Two of the four folding arms need this hinge end; it joins a carbon tube to the frame's fork. Origin: fold axis (z) at mid-height; x runs along the open arm, which folds toward -y.

The fork's faces are at z ±28. A 20 mm stub pin enters from above and one from below, down to z ±10, each with a locking groove at z ±17.5. The tube, 50 mm outside, starts at x 52 and rises 1°. A 13.5 mm harness and, in one of the two arms, a 12 mm hose pass side by side through the fold into it.

A 10 mm frame post stands at x 2, y 40. The arm may go 2° past open, then must stop on it. An M8 thumb screw along x, at z 19, presses on it. The latch, its cheeks 13.2 mm apart, pivots on a 6 mm rivet at x 48, y 40, with a 7.8 mm spring, 23 mm long, at x 92. The spring presses on the latch's web at y 62; the web ends at x 110 and is bent to a 3 mm inside radius. To open, the web swings 11° toward the tube, then must stop on this part.

Rotor thrust is 470 N at x 795. Wet. 6,000 a year.

The load is 470 N x 795 mm = 374 N m, through a shape with ears, barrel, rib and horn. I cast it in A356, heat treated to T6, then bore the fits. Milling from solid would turn most of the block into chips.

Two ears, from 10 to 27.3 mm above and below the middle, leave 0.7 mm to the fork. Each pin runs through the whole 17.3 mm, and an M6 set screw from the side enters its groove. The 20 mm between the ears, and a 38 x 28 mm throat behind, let harness and hose through.

The barrel is 58 mm outside and bored 50.2 mm for a bonded tube, gripped over 86 mm, with an M5 screw above and below. Where it first thins to 58 mm it sees 345 N m on 8,400 mm³: 41 MPa.

A rib under 13 mm thick goes between the latch's cheeks and carries rivet and spring pocket. Its edge stops the latch at 11°. Both ears grow into horns, and the upper one is tapped M8 for the thumb screw. Their faces beside the post are the 2° stop.

The model, in CadQuery:

```python
"""Arm sleeve B. All figures are for its mirror image, sleeve A, which folds toward +y and has the post at y -40; the last step mirrors it."""

import math
import cadquery as cq

PITCH = {3: 0.5, 4: 0.7, 5: 0.8, 6: 1, 8: 1.25, 10: 1.5, 12: 1.75}  # ISO 261 coarse
DIHEDRAL = 1
TUBE_D = 50
TUBE_START = 52
SLEEVE_D, SLEEVE_START, SLEEVE_END, SLEEVE_SCREW = 58, 30, 138, 112
EAR_IN, EAR_OUT, PIN_D, PIN_GROOVE = 10, 27.3, 20, (17.5, 6.4, 18)  # 6.3 kN on each stub pin at 400 N m; height, width and diameter of its groove
POST, POST_D = (2, -40), 10  # stop and catch post: along the arm, toward the fold
LATCH_PIVOT = 48
LATCH_SPRING = 92
LATCH_WEB = -62
LATCH_OPEN = 11
SPRING_SEAT = -39
RIVET_D = 6


def tan(degrees):
    return math.tan(math.radians(degrees))


def mirrored(half):
    """The corners of an outline that is symmetric about its u axis."""
    return [*half, *((u, -v) for u, v in half[::-1])]


def prism(points, height):
    """An upright prism through the corners (x, y) or (x, y, radius), to the height on both sides of XY."""
    body = cq.Workplane("XY").workplane(offset=-height).polyline([p[:2] for p in points]).close().extrude(2 * height)
    for x, y, *r in points:
        if r:
            body = body.edges(cq.selectors.NearestToPointSelector((x, y, 0))).fillet(r[0])
    return body


a = math.radians(DIHEDRAL)
ARM_AXIS = cq.Plane(origin=(0, 0, 0), xDir=(math.cos(a), 0, math.sin(a)), normal=(-math.sin(a), 0, math.cos(a)))
LATCH_END = 110
LATCH_STOP = (
    POST[1]
    + (LATCH_END - LATCH_PIVOT) * math.sin(math.radians(LATCH_OPEN))
    + (LATCH_WEB - POST[1]) * math.cos(math.radians(LATCH_OPEN))
    + 0.88
)  # the rib meets the latch in its bends
SLEEVE_BORE = TUBE_D + 0.2
HORN, HORN_Z = POST[0] + POST_D / 2 + 1.5, 19.2  # the thumb screw in the upper horn presses the post into the hook: no play, and a second lock

along, r = ARM_AXIS.xDir, SLEEVE_D / 2
tube_start = along * TUBE_START

# ears
plan = [(44, 22), (30, 22), (-17, 19, 16), (-19, 0), (-17, -18, 15), (HORN - 0.5, -22, 3), (HORN + 0.15, -48, 2), (HORN + 14, -48, 2), (HORN + 14.5, -31, 3), (44, -22)]
lean = 50 * tan(1)
outside = (
    cq.Workplane("YZ", origin=(-50, 0, 0))
    .polyline(mirrored([(50, EAR_OUT - lean), (0, EAR_OUT), (-50, EAR_OUT - lean)]))
    .close()
    .extrude(100)
)
gap = (
    cq.Workplane("YZ", origin=(-50, 0, 0))
    .polyline(mirrored([(50, EAR_IN + lean), (0, EAR_IN), (-50, EAR_IN + lean)]))
    .close()
    .extrude(100)
)
ears = (
    prism(plan, EAR_OUT)
    .intersect(outside)
    .intersect(prism([(-30, 50), (42, 50), (43.5, 0), (42, -50), (-30, -50)], 40))
    .cut(gap)
)

# barrel
barrel = [(SLEEVE_START, 0), (SLEEVE_START + 1, r + 1.5), (58, r + 1.5), (62, r), (102, r), (105, r + 1.5), (119, r + 1.5), (122, r - 0.5), (SLEEVE_END - 1.7, r - 1), (SLEEVE_END - 1, r - 1.7), (SLEEVE_END, 0)]
profile = (
    cq.Sketch()
    .polygon(barrel + barrel[:1])
    .vertices(cq.selectors.NearestToPointSelector((SLEEVE_START + 1, r + 1.5, 0)))
    .fillet(1.5)
    .reset()
)
sleeve = cq.Workplane(ARM_AXIS).placeSketch(profile).revolve(360, (0, 0, 0), (1, 0, 0))

# latch rib
rib = prism([(34, -24), (38, LATCH_STOP, 4), (116, LATCH_STOP, 3), (128, -24)], 7).intersect(
    cq.Workplane("YZ").polyline(mirrored([(-20, 6.3), (-50, 5.7)])).close().extrude(140)
)
sleeve = sleeve.union(ears).union(rib)

# Harness and hose pass side by side.
throat = (
    cq.Workplane(cq.Plane(origin=tube_start, xDir=(0, 1, 0), normal=along * -1))
    .placeSketch(cq.Sketch().rect(38, 28).vertices().fillet(13.5).reset())
    .extrude(30, taper=1)
)
sleeve = sleeve.cut(throat).cut(cq.Workplane(obj=cq.Solid.makeCone(22, 22 - 13 * tan(8), 13, tube_start, along * -1)))

# tube and pin bores
sleeve = sleeve.cut(cq.Workplane(obj=cq.Solid.makeCylinder(SLEEVE_BORE / 2, 90, tube_start, along)))
sleeve = sleeve.cut(cq.Workplane("XY").circle(PIN_D / 2).extrude(30, both=True))

# latch rivet and spring
rivet = cq.Workplane("XY", origin=(LATCH_PIVOT, POST[1], 6)).circle((RIVET_D + 0.1) / 2).extrude(-14)
spring_r, spring_depth = 8.5 / 2, SPRING_SEAT - LATCH_STOP
spring = (
    cq.Workplane("XY", origin=(LATCH_SPRING, LATCH_STOP, 0))
    .polyline([(0, 0), (spring_r, 0), (spring_r, spring_depth), (0, spring_depth + 0.6 * spring_r)])
    .close()
    .revolve(360, (0, 0, 0), (0, 1, 0))
)

# tapped holes: thumb screw, pin screws, tube screws
thumb_screw = cq.Workplane("YZ", origin=(HORN - 0.3, POST[1], HORN_Z)).circle(8 / 2).extrude(14.5 + 2 * PITCH[8])
pin_screws = (
    cq.Workplane("XZ", origin=(0, 20.5, 0))
    .pushPoints([(0, -PIN_GROOVE[0]), (0, PIN_GROOVE[0])])
    .circle(6 / 2)
    .extrude(11 + 2 * PITCH[6])
)
tube_screws = cq.Workplane(ARM_AXIS).center(SLEEVE_SCREW, 0).circle(5 / 2).extrude(35, both=True)

for tool in (rivet, spring, thumb_screw, pin_screws, tube_screws):
    sleeve = sleeve.cut(tool)

result = sleeve.mirror("XZ")
```
